Our bench instrument has a socket panel on each side, set back behind the outer cover. We need a surround that closes the gap between them, so that nobody sees or reaches into the electrics.

Take the centre of the cover's window as datum. The window is 106 mm wide and 78 high with 6 mm corners. The panel's outer face lies 12 mm behind the cover's inner face. The panel runs from 63 mm on one side to 67 on the other, and up to 56 above the datum; a floor plate lies 46 below it. The panel is 2 mm steel and can be drilled, and its back is open to a screwdriver before the panel goes in. Sockets and plugs need the whole window.

There is no load beyond a knock from a plug. Indoor use. 400 a year, the same piece on both sides.

The part is a 12 mm spacer with a hole, so I mill it from 12 mm ABS plate. At 400 a year a mould would not pay, and plastic adds no metal edge beside the sockets.

The opening repeats the cover's window, 106 × 78 with 6 mm corners, so the two edges read as one. Outside it is 122 × 96 mm. The sides are 8 mm wide and the lower strip 6, which ends 1 mm above the floor plate. The upper strip is 12 mm, because it takes the fixing: two M3 threads, 80 mm apart and 45 above the window's centre, in the middle of that strip. Screws come from behind through the panel, so none show. The threads go right through, and the piece is symmetrical left to right, so it fits either side.

The model, in CadQuery:

```python
"""Panel frame."""

import cadquery as cq

HALF = 457
SHEET = 2
SKIN = HALF - SHEET                                   # inside of the side covers
PANEL_X = 443
PANEL_WINDOW = (106, 78)


def make_panel_frame():
    depth = SKIN - PANEL_X
    window = cq.Workplane("YZ").rect(*PANEL_WINDOW).extrude(depth).edges("|X").fillet(6)
    holes = cq.Workplane("YZ").pushPoints([(y, 45) for y in (-40, 40)]).circle(3 / 2).extrude(depth)
    return (
        cq.Workplane("YZ")
        .center(0, 3)
        .rect(122, 96)
        .extrude(depth)
        .edges("|X")
        .fillet(4)
        .cut(window)
        .cut(holes)
    )


result = make_panel_frame()
```
